- Parts the two chambers of an air cylinder with a 20 mm bore: 10 bar working, 15 bar proof.
- Datum: its front face, clamped against a magnet holder's hub 10.8 mm across. Distances run back from there.
- A steel rod spigot, 5.97 mm, passes through. Its end is flared to 7.6 mm at 7 mm, with a 60° cone.
- Bought seal to carry: 20 x 14 x 2.2 mm, double acting. It must stay ahead of an air passage that starts at 6.75 mm.
- Rubber stop ring behind: 17 mm outside, 11 mm inside, 3.5 mm thick, its back resting at 5 mm. Its inward foot is 10.2 mm inside and 1.05 mm thick.
- That ring closes by up to 1.1 mm. No shock through the piston exceeds 1,150 N.
- 4,000 a year; keep the moving mass low.

Light and quick to turn, 6061-T6 is enough here: the flared rod bears on its cone with at most 1,150 N / 17 mm² = 68 MPa. The piston is anodised against wear in the bore.

It is 19.7 mm across, 0.3 mm under the bore, so the seal does the sealing. The seal groove is 14 mm across and 2.5 mm wide, from 1.0 to 3.5 mm behind the front face. That keeps the seal 3.25 mm ahead of the air passage.

A stub 2 mm long carries the stop ring. Its 10.9 mm lip holds the ring's foot in a groove 10.2 mm across. The ring then stands 1.5 mm proud of the stub, more than the 1.1 mm it closes by, so metal stays off metal.

The 6 H7 hole centres the piston on the rod. Sealant fills the remaining play and parts the chambers there too.

CAD program (CadQuery, mm):

```python
"""Piston. z = 0 is the rear end of its stub; the front face, from which the brief measures back, is at z = 7."""

import math
import cadquery as cq

BORE = 20
EDGE = 0.3  # chamfer on edges and mouths
CONE = 30  # half angle of the seat for the rod's flare
CONE_SLOPE = math.tan(math.radians(CONE))
STUB_L = 2
FOOT_T, FOOT_LIP = 1.1, 0.4  # the groove at the stub's root
FOOT_PLAY = 0.05
REAR_BUMPER = (11, 17)  # inside and outside diameter
PISTON_D, PISTON_L = BORE - 0.3, 7  # with its stub
PISTON_HOLE = 6  # H7
FLARE_D = 7.6  # riveted end of the rod
SEAL_Z, SEAL_ROOT, SEAL_SLOT = 3.5, 14, 2.5  # groove for a 20 x 14 pneumatic piston seal


def turned(*outline):
    """A solid revolved about Z, from (diameter, z) corners."""
    return (
        cq.Workplane("XZ")
        .polyline([(d / 2, z) for d, z in outline])
        .close()
        .revolve(360, (0, 0), (0, 1))
    )


def ring(inside, outside, z, length):
    """The cutter for a plain groove."""
    return cq.Workplane("XY", origin=(0, 0, z)).circle(outside / 2).circle(inside / 2).extrude(length)


def cone_depth(small, large):
    return (large - small) / 2 / CONE_SLOPE


def stub_diameters(bumper):
    """The lip and the groove of the stub that holds that bumper."""
    return bumper[0] - 2 * FOOT_PLAY, bumper[0] - 2 * FOOT_LIP


def stub(bumper, z):
    """The corners of that stub, from its end at z to the face that the bumper sits on."""
    (lip, root), seat = stub_diameters(bumper), z + STUB_L
    return [(lip - 2 * EDGE, z), (lip, z + EDGE), (lip, seat - FOOT_T), (root, seat - FOOT_T), (root, seat)]


piston = turned(
    (FLARE_D, 0),
    *stub(REAR_BUMPER, 0),
    (PISTON_D - 2 * EDGE, STUB_L),
    (PISTON_D, STUB_L + EDGE),
    (PISTON_D, PISTON_L - EDGE),
    (PISTON_D - 2 * EDGE, PISTON_L),
    (PISTON_HOLE + 2 * EDGE, PISTON_L),
    (PISTON_HOLE, PISTON_L - EDGE),
    (PISTON_HOLE, cone_depth(PISTON_HOLE, FLARE_D)),
).cut(ring(SEAL_ROOT, BORE, SEAL_Z, SEAL_SLOT))

result = piston
```
